We need a guide that lets a walking robot's hub move freely but never turn. The hub runs round a circle of 5 mm radius in an upright plane, which may face any way.

Datum: the cage's axis and the top of the base's tracks.
- The main track runs along y through the axis. It is 4.35 mm wide and lets a peg's centre go 17.3 mm each way.
- A side track at x = 15.5 is 4.55 mm wide, ±5.3 mm.
- Both are 1.8 mm thick, over recesses 6.2 mm wide and 1.9 mm deep that open downward.
- The hub's underside moves between 3 and 13 mm up. One arm, along +x, has a slot 2.5 mm wide, from 5.7 to 31.7 mm off the hub's axis, through a 1.5 mm floor.
- A 5.4 mm screw head hangs 1.8 mm below the hub's centre.
- Links pass 17 mm up.

The hub's twist reaches 0.2 N m. 20,000 a year, greased at assembly.

The guide slides along y in the base, and the hub slides along x on the guide. Together they allow any movement but no turning.

It is moulded in acetal, which slides well on the neighbouring plastic. Two 4.2 mm pegs run in the main track, 24 mm apart, so 0.15 mm of play lets the guide turn by only about 0.4 degree. A third peg in the side track holds the blade down. The pegs are 2 mm long in a 1.8 mm track, and washer-head screws from below keep them in.

The blade is 2.4 mm thick at its foot and reaches 15.6 mm up, so it still stands in the slot when the hub is at 13 mm. Its draft of 0.6 degree a side leaves it 2.13 mm thick there. That is 0.37 mm of play in the slot, which over the blade's 15.1 mm lets the hub turn by about 1.4 degrees, on top of the guide's own 0.4; with the hub at 3 mm it is about 0.6. It starts at x = 11, which the hub's 5 mm of travel requires.

Two arms, 7 mm wide and 2 mm thick, join the pegs like a wishbone and leave the hub's screw head free to dip between them.

The model, in CadQuery:

```python
"""Hub guide. A wishbone round the hub's screw. Its pegs run in the base's tracks, over washer-head screws; the blade stands in a slot of the hub's arm.
Heights count from a level 29.2 mm below the top of the tracks."""

import math

import cadquery as cq

DRAFT = 0.6
PILOT = 1.65
JOURNAL = 4.2
GUIDE_FOOT = 7
GUIDE_PEGS = [(0, -12), (0, 12), (15.5, 0)]  # two run in line with the hub's push; the third holds the blade down
TRACK_UNDER, TRACK_TOP = 27.4, 29.2
BLADE, BLADE_T, BLADE_TOP = (11, 26.4), 2.4, 44.8  # its edges, from the cage's axis


def slot(a, b, width):
    dx, dy = b[0] - a[0], b[1] - a[1]
    return (
        cq.Workplane("XY", origin=(0, 0, foot))
        .center((a[0] + b[0]) / 2, (a[1] + b[1]) / 2)
        .slot2D(math.hypot(dx, dy) + width, width, math.degrees(math.atan2(dy, dx)))
    )


foot, peg_end = TRACK_TOP + 0.1, TRACK_UNDER - 0.1

guide = (
    cq.Workplane("XY", origin=(0, 0, foot))
    .center(sum(BLADE) / 2, 0)
    .rect(BLADE[1] - BLADE[0], BLADE_T)
    .extrude(BLADE_TOP - foot, taper=DRAFT)
    .faces(">Z")
    .edges()
    .chamfer(0.5)
)
for end in GUIDE_PEGS[:2]:
    guide = guide.union(slot(GUIDE_PEGS[2], end, GUIDE_FOOT).extrude(2))

pegs = cq.Workplane("XY", origin=(0, 0, peg_end)).pushPoints(GUIDE_PEGS)
guide = guide.union(pegs.circle(JOURNAL / 2).extrude(foot - peg_end))

# For tapping screws.
pilots = cq.Workplane("XY", origin=(0, 0, peg_end)).pushPoints(GUIDE_PEGS)
guide = guide.cut(pilots.circle(PILOT / 2).extrude(4.6, taper=DRAFT))

result = guide
```
